The two front legs of a drone's landing gear lean outward and would spread when it lands. This member ties them together.

- The legs' axes are 525.4 mm apart at this height. Take them as the datum.
- A cast fitting on each leg has a horizontal round socket facing inward, 30.3 mm in bore. It is open from 27 to 104 mm from the leg's axis.
- One M6 bolt crosses each socket, front to back, 70 mm from the leg's axis.
- Worst case: a hard landing with a full tank puts 1,300 N on each leg's foot, 192 mm outside its upper joint. The tie sits 240 mm below that joint, so it is pulled with 1.04 kN.
- Wet grass, mud and fertiliser.
- 100 a year.

A straight pull between two round sockets calls for plain tube. I take 6061-T6, 30 mm outside with a 1.5 mm wall, sawn, cross-drilled in a jig and anodised.

It is 469.4 mm long. The socket floors are 471.4 mm apart, so 1 mm is left at each end and the bolts alone set the legs' spacing. The two 6.6 mm holes are 42 mm from the ends, 385.4 mm apart.

The weakest section is at a bolt. The wall has 134 mm², less 20 mm² for the hole, so 1,040 N gives 9 MPa. The bolt presses on two walls, 2 × 6 × 1.5 = 18 mm², at 58 MPa. Strength would allow a thinner wall, but the tube also gets knocked and stepped on in the field, and a thin one dents.

The model, in CadQuery:

```python
"""Front cross tube. x = 0 is one end of the tube, 28 mm inward of that leg's axis."""

import math
import cadquery as cq

CLEAR = {3: 3.4, 4: 4.5, 5: 5.5, 6: 6.6, 8: 9}  # ISO 273 clearance holes
ARM_Z = 740
BEAM_H = 96
DECK_T = 2.5
BELLY_Z = ARM_Z - BEAM_H / 2 - DECK_T
FRAME_X = 205
SCREW_LINE = 11
RAIL_X = FRAME_X - SCREW_LINE
LEG_LEAN = 16
LEG_DOWN = cq.Vector(math.sin(math.radians(LEG_LEAN)), 0, -math.cos(math.radians(LEG_LEAN)))  # along a right leg
CROSS_D, CROSS_WALL, CROSS_Z, CROSS_START = 30, 1.5, {-1: 450, 1: 185}, 28
TEE_BRANCH_BOLT = 70


def cos(degrees):
    return math.cos(math.radians(degrees))


def down_leg(z):
    """How far along a leg a height lies, from the underside of the frame."""
    return (BELLY_Z - z) / cos(LEG_LEAN)


def cross_tube_sizes(end):
    length = 2 * (RAIL_X + LEG_DOWN.x * down_leg(CROSS_Z[end]) - CROSS_START)
    bolt = TEE_BRANCH_BOLT - CROSS_START
    return length, [(x, 0) for x in (bolt, length - bolt)]


length, bolts = cross_tube_sizes(-1)

bores = cq.Workplane("XZ").pushPoints(bolts).circle(CLEAR[6] / 2).extrude(CROSS_D, both=True)

result = (
    cq.Workplane("YZ")
    .circle(CROSS_D / 2)
    .circle(CROSS_D / 2 - CROSS_WALL)
    .extrude(length)
    .cut(bores)
)
```
